A busbar folded from 1.5 mm copper into a U, open downward, is clamped between splice plates over the first 52.5 mm from its tip, and must not collapse there. The part that supports it from inside lies in a slot 3.5 wide, whose sides are straight up to 22.75 above the bar's foot. A 4 mm cross pin, 63.5 from the tip and 14.5 above the foot, passes through bar and part and brings in up to 2.4 kN along the bar. From 73.5 inward an insulating hood surrounds the bar with 0.3 to spare a side, and from 94 inward the slot must stay free for plug-in blades. The joint runs warm, at up to 95 °C, for decades. Eight go into each busway length, 160,000 a year.

A flat plate as thick as the slot is wide does the job, so the part is blanked and pierced from 3.5 mm 5052-H32 strip. Aluminium supports the copper at less than a third of copper's weight, and tin plating guards the contact between the two metals.

It is 22 high, which fills the straight part of the slot and stays below the fold. Its length of 92 covers the whole clamp, passes the cross pin and ends 2 short of the blades' room. Two 3.1 holes, at 76 and 85 from the tip, take rivets set flush under the hood, so the clamped faces stay plain.

A 4.1 hole fits the cross pin. The plate shares the pin's load with the two copper walls: 2,400 / (4 x 6.5) = 92 MPa. The inner end has 3.5 corner radii, and the tip is forked, 9 wide and 6 deep.

The model, in build123d:

```python
"""End filler. Lies flat, the middle of its forked tip at the origin, its length along +X and its top toward +Y. The bar's foot is at Y = -11."""

from build123d import *

LENGTH = 1190
HOUSING_LENGTH = 1025
END_Y = HOUSING_LENGTH / 2
TIP_Y = LENGTH / 2
BAR_WIDTH = 6.5
BAR_WALL = 1.5
BAR_Z = 13
BAR_SLOT = BAR_WIDTH - 2 * BAR_WALL
FILLER_LENGTH = 92
FILLER_HEIGHT = 22
FILLER_CORNER = 0.5
FORK_WIDTH = 9
FORK_DEPTH = 6
FILLER_Z = BAR_Z + FILLER_HEIGHT / 2
RIVET_HOLE = 3.1
RIVETS_FROM_TIP = (76, 85)  # under the hood
RETAINER_LENGTH = 12.5
SADDLE_LENGTH = 12
END_PLAY = 0.5
SADDLE_Y = END_Y + RETAINER_LENGTH + END_PLAY + SADDLE_LENGTH / 2
PIN_HOLE = 4.1
PIN_Z = 27.5  # the cross pin, 14.5 above the bar's foot at BAR_Z

with BuildPart() as filler:
    with BuildSketch() as blank:
        Rectangle(FILLER_LENGTH, FILLER_HEIGHT, align=(Align.MIN, Align.CENTER))
        SlotOverall(2 * FORK_DEPTH, FORK_WIDTH, mode=Mode.SUBTRACT)
        fillet(blank.vertices().group_by(Axis.X)[0], FILLER_CORNER)
        fillet(blank.vertices().group_by(Axis.X)[-1], BAR_SLOT)
        with Locations(*[(x, 0) for x in RIVETS_FROM_TIP]):
            Circle(RIVET_HOLE / 2, mode=Mode.SUBTRACT)
        with Locations((TIP_Y - SADDLE_Y, PIN_Z - FILLER_Z)):
            Circle(PIN_HOLE / 2, mode=Mode.SUBTRACT)
    extrude(amount=BAR_SLOT / 2, both=True)

result = filler.part
```
